The lid of a tape drive's metal housing: it completes the electrical screen and must come off for service without tools. Measure from the middle of the drive's lower front edge: x right, y back, z up, mm.

- The finished drive may be 146 wide, 82.6 high and 198 deep.
- Side walls: steel, outer faces at x ±72.2, top edges at z 81.0.
- Each side wall has three round bumps, 0.5 high and 2.9 across at the base, at z 63.6. Left: y 21, 117, 169. Right: y 21, 87, 172.
- Rear wall: outer face at y 197.2, top edge at z 81.0.
- Highest parts inside: screw heads at z 81.4, at (-58, 108), (66.5, 93) and (60, 184); a turning worm at z 80.8, near (19, 107); a fixed gear bracket at z 80.8, between x 52 and 64 and y 47 and 57; a moving slide at z 80.3, between y 3 and 81.
- Hands touch its edges when the drive is handled.
- Yearly need: 30,000.

Between the side walls and the 146 mm limit there is 0.8 mm a side, so the cover is stamped from 0.8 mm galvanised DX51D. Its inner face at z 81.8 clears the screw heads by 0.4 mm.

Skirts 5.5 mm deep overlap the side walls, and three short flanges overlap the rear wall, which closes the screen along the sides and most of the rear.

Six tabs, 13 mm wide, hang down over the bumps and snap on with 3 mm holes. Slits beside each tab run up through the skirt to the top, so the tab flexes over its whole length. The tabs also join the cover electrically to both walls.

Two shallow embossed strips across the width stiffen the flat sheet. They are only 0.6 mm deep, so they stay 0.9 mm above the slide and at least 0.4 mm above the gear bracket. The program draws the cut edges square, which is too sharp for the hands: the exposed ones must be broken by 0.2 mm, by brushing after stamping.

The part in CadQuery (millimetres):

```python
"""Top cover."""

import cadquery as cq

WIDTH, DEPTH, HEIGHT = 146, 198, 82.6  # 5.25 inch bay, full height
CASE_T = 0.8
SIDE = WIDTH / 2 - CASE_T  # outer face of the shells
BACK = DEPTH - CASE_T
SKIRT, SNAP_TAB, SNAP_AT = 5.5, 23, 19  # from the cover's outer face
TOP_SNAPS = {-1: (21, 117, 169), 1: (21, 87, 172)}


def form(at, top, h):
    """An emboss going down with walls at 45 degrees; its top is a diameter or (l, w, r)."""
    if isinstance(top, tuple):
        length, width, radius = top
        base = cq.Sketch().rect(length + 2 * h, width + 2 * h).vertices().fillet(radius + h)
    else:
        base = cq.Sketch().circle(top / 2 + h)
    face = cq.Plane(origin=at, xDir=(1, 0, 0), normal=(0, 0, -1))
    return cq.Workplane(face).placeSketch(base).extrude(h, taper=45)


t, z = CASE_T, HEIGHT - CASE_T
low = HEIGHT - SKIRT
length = BACK - t

# the sheet with its two side skirts
inside = (
    cq.Workplane("XY", origin=(0, length / 2, low))
    .box(2 * SIDE, length, SKIRT - t, centered=(True, True, False))
    .edges("|Y and >Z")
    .fillet(t)
)
cover = (
    cq.Workplane("XY", origin=(0, length / 2, low))
    .box(WIDTH, length, SKIRT, centered=(True, True, False))
    .edges("|Y and >Z")
    .fillet(2 * t)
    .cut(inside)
)

# slits free three snap tabs a side
tabs = [(s, y) for s, places in TOP_SNAPS.items() for y in places]
for s, y in tabs:
    tab = (
        cq.Workplane("YZ", origin=(s * SIDE, y, HEIGHT))
        .moveTo(0, -(3 + SNAP_TAB) / 2)
        .rect(13, SNAP_TAB - 3)
        .moveTo(0, -SNAP_AT)
        .circle(1.5)
        .extrude(s * t)
        .edges("|X and <Z")
        .fillet(2)
    )
    cover = cover.union(tab)
for s, y in tabs:
    for v in (y - 8, y + 8):
        slit = (
            cq.Workplane("XY", origin=(s * (SIDE + t / 2), v, low))
            .rect(4, 3)
            .extrude(SKIRT)
            .edges("|Z")
            .fillet(0.5)
        )
        cover = cover.cut(slit)

# the back skirt, in three pieces
start = DEPTH - t / 2 - 3
for x0, x1 in ((-68.5, -49.7), (-30, 29.5), (44, 68.5)):
    flange = (
        cq.Workplane("YZ", origin=(x0, 0, 0))
        .polyline([(start, z), (BACK, z), (BACK, low), (DEPTH, low), (DEPTH, HEIGHT), (start, HEIGHT)])
        .close()
        .extrude(x1 - x0)
        .edges("|X and >Y and >Z")
        .fillet(2 * t)
        .edges(cq.selectors.NearestToPointSelector(((x0 + x1) / 2, BACK, z)))
        .fillet(t)
    )
    cover = cover.union(flange)

windows = (
    cq.Workplane("XY", origin=(0, 0, z))
    .pushPoints([(-55, 11.3), (55, 11.3)])
    .rect(5.8, 6)
    .extrude(t)
    .edges("|Z")
    .fillet(0.5)
)
hole = cq.Workplane("XY", origin=(0, 0, z)).moveTo(48, 164).circle(2.2).extrude(t)
cover = cover.cut(windows).cut(hole)

# embosses: (x, y), top, height
forms = [
    ((0, 6), (91, 7, 1.5), 0.6),  # stops short of the front edge
    ((0, 46), (127, 3, 1.2), 0.6),
    *[((x, 17.5), 3.6, 0.8) for x in (-63, 35.6)],
]
for at, top, h in forms:
    cover = cover.union(form((*at, z), top, h))
for at, top, h in forms:
    cover = cover.cut(form((*at, HEIGHT), top, h))

result = cover
```
